A pool robot draws 10.5 m³ of water an hour up through its floor. This basket keeps the debris: 2.5 litres or more, 1.5 kg wet, grit down to 0.2 mm. It lifts straight out by its lid.

Coordinates: x from the middle, y rearward, z above the floor.
- It stands at z 29 on a ledge round a duct. The duct is 135.8 x 39.8 mm there, centred on y 60, and ends at z 42.
- Two flaps close the inlet. Each needs a 58 x 28 mm opening in a 3 mm panel, with three 3.4 mm holes 22 apart, 20 mm ahead of its centre.
- The lid closes at z 172. Its two side hooks, at y 68, have windows 13 wide with their lower edge at z 154. They carry 17 N.
- Room: y 29.5 to 133; x ±134, but ±127 behind y 86. The cover's opening, through which it lifts out, is rounded at the rear: it reaches x ±125 at y 111, but only ±110 at y 131.

60,000 a year, in chlorinated water.

Fine grit calls for cloth, and cloth needs a frame. I mould the basket in ABS over nine pieces of 180 µm polyester, which lie on the core while slides press on them and form the windows. That leaves no seam to glue.

Eighteen windows, 41 mm wide, give about 37,500 mm². The full flow crosses them at 78 mm/s. Walls are 2.2 mm thick with 0.8° of draft, and the volume is about 2.8 litres after the inlet is taken off.

The floor rises round the duct as a box, 0.5 mm clear on each side, so the basket finds its place when dropped in. Its top, at z 70, is the 3 mm panel for the two flaps. They open into the basket and shut over the debris when the flow stops. On each side a barb, 12 mm wide and flat underneath, takes the lid's hook and half of the 17 N.

CAD program (FreeCAD, mm):

```python
"""Basket."""

import math
import FreeCAD as App
import Part
from FreeCAD import Vector

DRAFT = 0.7
HULL = 3.0
SIDES = (1, -1)
INLETS = [(s * 35, 64) for s in SIDES]
PORT_W, PORT_L, PEG_Y, PEGS = 58, 28, -20, (-22, 0, 22)  # an opening under a flap, and the flap's pegs
DUCT_Y = 60
DUCT_W = 136
DUCT_L = 40
BASKET_PLAN = [(125, 130, 38), (-125, 130, 38), (-125, 31, 12), (125, 31, 12)]
BASKET_FLOOR, BASKET_TOP, BASKET_WALL, BASKET_DRAFT, FLAP_Z, HOOK_Y, HOOK_Z = 29, 172, 2.2, 0.8, 70, 68, 154
PANE_W = 41
PANE_ROWS = ((42, 96), (102, 150))
WALL_MESH = (47, 116, 0.3)
CLOTH_R = 4


def tan(degrees):
    return math.tan(math.radians(degrees))


def outline(corners, z, inset=0.0):
    """A closed wire at z round a rectangle's corners (x, y, radius), counterclockwise, moved inward by inset."""
    points = [Vector(c[0], c[1], z) for c in corners]
    spans = []
    for k, p in enumerate(points):
        u = (p - points[k - 1]).normalize()
        v = (points[(k + 1) % len(points)] - p).normalize()
        p = p + (v - u) * inset
        r = corners[k][2] - inset
        spans.append((p - u * r, p + (v - u) * (r * (1 - math.sqrt(0.5))), p + v * r))
    edges = []
    for (a, mid, b), after in zip(spans, spans[1:] + spans[:1]):
        edges.append(Part.Arc(a, mid, b).toShape())
        edges.append(Part.makeLine(b, after[0]))
    return Part.Wire(edges)


def oblong(w, l, r, at=(0, 0)):
    return [(at[0] + i * w / 2, at[1] + j * l / 2, r) for i, j in ((1, 1), (-1, 1), (-1, -1), (1, -1))]


def prism(corners, z0, z1, draft=DRAFT, inset=0.0):
    """The outline at z0, drawn to z1 and narrowing by the draft."""
    start = outline(corners, z0, inset)
    if not draft:
        return Part.Face(start).extrude(Vector(0, 0, z1 - z0))
    end = outline(corners, z1, inset + abs(z1 - z0) * tan(draft))
    return Part.makeLoft([start, end], True, True)


def rod(d, z0, z1, at=(0, 0)):
    return Part.makeCylinder(d / 2, z1 - z0, Vector(at[0], at[1], z0))


def flap_holes(places, z0, z1):
    """The opening under each flap and the holes for its pegs."""
    holes = []
    for x, y in places:
        holes.append(prism(oblong(PORT_W, PORT_L, 3, (x, y)), z0, z1, 0))
        holes += [rod(3.4, z0, z1, (x + dx, y + PEG_Y)) for dx in PEGS]
    return holes


def basket_body(inset, floor):
    return prism(BASKET_PLAN, BASKET_TOP + bool(inset), floor, BASKET_DRAFT, inset - bool(inset) * tan(BASKET_DRAFT))


def basket_duct(grown, top):
    return prism(oblong(DUCT_W + 0.8, DUCT_L + 0.8, 6.4, (0, DUCT_Y)), BASKET_FLOOR - 1 + 2 * bool(grown), top, inset=-grown)


def panes():
    """A frame on the inside of the wall for each column of windows, at the basket's rim: Y up the wall, Z into the basket."""
    (x, rear, _), front = BASKET_PLAN[0], BASKET_PLAN[2][1]
    walls = [
        (Vector(0, rear, 0), 0, (-54, 0, 54)),
        (Vector(0, front, 0), 180, (-81, -27, 27, 81)),
        *((Vector(s * x, HOOK_Y, 0), -90 * s, (0,)) for s in SIDES),
    ]
    tilt = App.Rotation(Vector(1, 0, 0), 90 - BASKET_DRAFT)
    places = []
    for position, angle, columns in walls:
        wall = App.Placement(position, App.Rotation(Vector(0, 0, 1), angle))
        places += [wall * App.Placement(Vector(u, -BASKET_WALL, BASKET_TOP), tilt) for u in columns]
    return places


def pane_windows():
    """Each from within the cloth out through the wall."""
    windows = []
    for place in panes():
        for z0, z1 in PANE_ROWS:
            window = prism(oblong(PANE_W, z1 - z0, 3, (0, (z0 + z1) / 2 - BASKET_TOP)), -WALL_MESH[2] / 2, -4, 0)
            windows.append(window.transformed(place.toMatrix()))
    return windows


def wall_meshes():
    """Moulded in, flush with the inside of the wall."""
    w, l, t = WALL_MESH
    middle = (PANE_ROWS[0][0] + PANE_ROWS[1][1]) / 2 - BASKET_TOP
    recess = prism(oblong(w, l, CLOTH_R, (0, middle)), -t, 1, 0)  # open to the inside
    return [recess.transformed(place.toMatrix()) for place in panes()]


def barbs():
    x = BASKET_PLAN[0][0]
    profile = [(x - 1, HOOK_Z), (x + 1.7, HOOK_Z), (x + 1.7, HOOK_Z + 0.8), (x - 1, HOOK_Z + 6)]
    shapes = []
    for s in SIDES:
        points = [Vector(s * px, HOOK_Y - 6, pz) for px, pz in profile]
        shapes.append(Part.Face(Part.makePolygon(points + points[:1])).extrude(Vector(0, 12, 0)))
    return shapes


def make_basket():
    basket = basket_body(0, BASKET_FLOOR)
    basket = basket.cut(basket_body(BASKET_WALL, BASKET_FLOOR + BASKET_WALL))
    basket = basket.fuse(basket_duct(BASKET_WALL, FLAP_Z)).removeSplitter()
    basket = basket.cut([basket_duct(0, FLAP_Z - HULL), *pane_windows()])
    basket = basket.cut(wall_meshes())
    basket = basket.cut(flap_holes(INLETS, FLAP_Z - HULL - 0.01, FLAP_Z + 1))
    basket = basket.fuse(barbs())  # barbs for the lid
    return basket.removeSplitter()


result = make_basket()
Part.show(result)
```
